Above a mixer's deck a tray tilts 20° in a direction that travels round up to 60 times a minute, without spinning, and this part must seal the space round its drive against blood, detergent and 70% ethanol in runs of 72 hours. Its lower end lies on the deck round a 90 mm opening, under a steel ring of 117 mm bore and 138 mm outside that is dropped over it and stops 2 mm above the deck on six 4.2 mm posts on a 129 mm circle; its upper end lies on an 84 mm disc, round a 58 mm boss 2 mm high, under a plate that would be 69.5 mm above the deck if untilted and that tilts about a point at 32 mm. Parts inside reach 41 mm from the shaft, and 2,000 boots are needed a year.

EPDM stands water, detergent and ethanol, and a wall of 1.2 mm bends easily. Four round folds share the 20°, 5° each. They are 15 mm apart, and on the low side each closes by 57 × sin 5° = 5 mm.

The roots are 46.4 mm from the axis inside, clear of the drive's 41 mm. The crests measure 115.2 mm outside, so the ring's 117 mm bore passes over them. The boot is moulded straight, because the tilt goes all round and a bent shape would suit only one direction.

Flange and upper lip are 2 mm thick, as high as the gaps they lie in. Each has a bead 0.5 mm high that its clamp presses flat. Holes of 4.8 mm clear the posts.

Two side blocks form the folds. To leave the core, the roots stretch from 92.8 to 112.8 mm, or 22%, and the cured boot is blown off. At 60 rpm it flexes 86,400 times a day; I estimate 5% strain, and its life is to be tested.

The part in build123d (millimetres):

```python
"""Boot, with z = 0 lying 110 mm below the deck. Moulded straight, since the tilt travels all round. Fitted, its upper lip lies between tray disc and tray plate, and each fold bends 5 degrees."""

import math
from build123d import *

GAP = 0.3  # round the posts and the boss
DECK = 110
PIVOT = 142
CARRIER_TOP = 34.5
BOOT_WALL, BOOT_LIP = 1.2, 2
BOOT_FOLDS, BOOT_ROOT, BOOT_CREST, BOOT_BEND = 4, 47, 57, 2  # radii, to the middle of the wall
FOOT_BEAD, HEAD_BEAD, BEAD_H = 60, 37, 0.5  # each clamp seats on metal and presses its bead flat
RING_D = 138
RING_PCD = 129
STANDOFF_D = 4.2
DISC_BOSS = 58
DISC_T = 3
DISC_TOP = CARRIER_TOP + DISC_T
BOOT_TOP = PIVOT + DISC_TOP


def circle_of(d, count=4, start=45):
    return [(d / 2 * math.cos(a), d / 2 * math.sin(a)) for a in (math.radians(start + k * 360 / count) for k in range(count))]


RING_SCREWS = circle_of(RING_PCD, 6, 0)


def turned(*outline):
    """A solid of revolution about z from its (radius, z) corners."""
    return Solid.revolve(Face(Wire.make_polygon([(r, 0, z) for r, z in outline])), 360, Axis.Z)


def boot_body(side):
    """Round roots and crests joined by straight flanks: the outside (side 1), or the room inside (side -1)."""
    foot, head = DECK + BOOT_LIP + BOOT_BEND - BOOT_WALL / 2, BOOT_TOP - BOOT_LIP
    rise, run = (head - 2 * BOOT_BEND - foot) / (2 * BOOT_FOLDS), BOOT_CREST - BOOT_ROOT - 2 * BOOT_BEND
    flank = math.degrees(math.atan2(run, rise) + math.asin(2 * BOOT_BEND / math.hypot(run, rise)))
    crest, root, flare = BOOT_BEND + side * BOOT_WALL / 2, BOOT_BEND - side * BOOT_WALL / 2, 90 if side > 0 else 0
    with BuildPart() as body:
        with BuildSketch(Plane.XZ):
            with BuildLine():
                bends = [CenterArc((BOOT_ROOT + BOOT_BEND, foot), root, 180 + flare, -flare - flank)]
                for k in range(1, BOOT_FOLDS + 1):
                    bends.append(CenterArc((BOOT_CREST - BOOT_BEND, foot + (2 * k - 1) * rise), crest, -flank, 2 * flank))
                    bends.append(CenterArc((BOOT_ROOT + BOOT_BEND, foot + 2 * k * rise), root, 180 + flank, -2 * flank if k < BOOT_FOLDS else -flank))
                bends.append(CenterArc((BOOT_ROOT - BOOT_BEND, (BOOT_TOP if side > 0 else head) - crest), crest, 0, 90))
                for lower, upper in zip(bends, bends[1:]):
                    Line(lower @ 1, upper @ 0)
                start, end = bends[0] @ 0, bends[-1] @ 1
                Polyline(end, (0, end.Y), (0, DECK), (start.X, DECK), start)
            make_face()
        revolve(axis=Axis.Z)
    return body.part


def bead(r, height):
    return turned((r - 1, 0), (r - 0.4, height), (r + 0.4, height), (r + 1, 0))


# drawn in its free shape
with BuildPart() as boot:
    with BuildSketch(Plane.XY.offset(DECK)):
        Circle(RING_D / 2)
        with Locations(*RING_SCREWS):
            Circle(STANDOFF_D / 2 + GAP, mode=Mode.SUBTRACT)
    extrude(amount=BOOT_LIP)
    add([boot_body(1), Pos(0, 0, DECK) * bead(FOOT_BEAD, -BEAD_H), Pos(0, 0, BOOT_TOP) * bead(HEAD_BEAD, BEAD_H)])
    add(boot_body(-1), mode=Mode.SUBTRACT)
    with Locations((0, 0, BOOT_TOP)):
        Hole(DISC_BOSS / 2 + GAP, 2 * BOOT_LIP)

result = boot.part
```
